Three cables of 13, 9 and 4 mm leave the side of a robot's elbow and swing in a loop each time the forearm lifts. Design the short neck that they leave through.

From the centre of the housing's machined pad: the pad is 62 x 62 mm, with a 40 mm hole in the middle and M4 threads at the corners of a 46 mm square. A flat rubber gasket lies between pad and neck.

The cables are held in a bought split rubber insert. It is 34 mm long and 39 mm in diameter when free, and it seals when pressed into a 38 mm bore over its full length. The neck must hold it against the cables' sideways tugging. The outside is exposed to knocks and welding spatter, and the joint must reach IP54. M4 socket heads are 7 mm in diameter and need a straight key. Quantity: 300 a year.

The rubber insert sets the inside: it needs a plain bore of 38 mm over its full length of 34 mm. That squeezes the insert by 1 mm on its diameter. The bore also has a 1 mm chamfer at each end, so the neck is 36 mm long and the insert sits 1 mm inside both ends. A neck of 34 mm would leave only 32 mm at 38 mm, 2 mm too little.

Round the bore I leave a wall of 4 mm, so the neck is 46 mm outside. The M4 screws stand 32.5 mm from the centre. Their heads reach in to 29 mm, which leaves 6 mm beside the neck for a straight key.

The flange is 60 mm square with 8 mm corners, inside the pad's 62 mm, and 5 mm thick to press the gasket between screws 46 mm apart.

The piece is turned from aluminium 6061-T6 bar. A flange of 80 mm diameter is just enough for the rounded square, which is milled and drilled afterwards. Casting would save chips, but the part would still need boring, and 300 a year don't repay a pattern for so small a piece. Tumbling and paint finish the edges beside the cables.

The part in CadQuery (millimetres):

```python
"""Cable outlet. Its origin is the centre of the flange's gasket face, 1.2 out from the pad; z points out of the housing."""

import cadquery as cq

CLEARANCE = {3: 3.4, 4: 4.5, 5: 5.5, 6: 6.6, 8: 9, 10: 11, 12: 13.5, 16: 18}

OUTLET_SIDE, OUTLET_FLANGE, OUTLET_D, OUTLET_BORE = 60, 5, 46, 38
OUTLET_LENGTH = 36  # the insert's 34 and a chamfer of 1 at each end of the bore
OUTLET_SCREWS = 46  # side of the screws' square
FLANGE_D = 80
EDGE = 1  # chamfer on the turned corners

flange_r, outlet_r, bore_r = FLANGE_D / 2, OUTLET_D / 2, OUTLET_BORE / 2

# (r, z) of the turned piece, up the outside and down the bore
section = [
    (flange_r - EDGE, 0),
    (flange_r, EDGE),
    (flange_r, OUTLET_FLANGE - EDGE),
    (flange_r - EDGE, OUTLET_FLANGE),
    (outlet_r, OUTLET_FLANGE),
    (outlet_r, OUTLET_LENGTH - EDGE),
    (outlet_r - EDGE, OUTLET_LENGTH),
    (bore_r + EDGE, OUTLET_LENGTH),
    (bore_r, OUTLET_LENGTH - EDGE),
    (bore_r, EDGE),
    (bore_r + EDGE, 0),
]

# The flange is turned, then milled square; its corners keep a trace of the turned chamfers
square = (
    cq.Workplane("XY")
    .rect(OUTLET_SIDE, OUTLET_SIDE)
    .extrude(OUTLET_LENGTH)
    .edges("|Z")
    .fillet(8)
)

screw_holes = (
    cq.Workplane("XY")
    .rect(OUTLET_SCREWS, OUTLET_SCREWS, forConstruction=True)
    .vertices()
    .circle(CLEARANCE[4] / 2)
    .extrude(OUTLET_FLANGE)
)

outlet = (
    cq.Workplane("XZ")
    .polyline(section)
    .close()
    .revolve(360, (0, 0, 0), (0, 1, 0))
    .intersect(square)
    .cut(screw_holes)
)

result = outlet
```
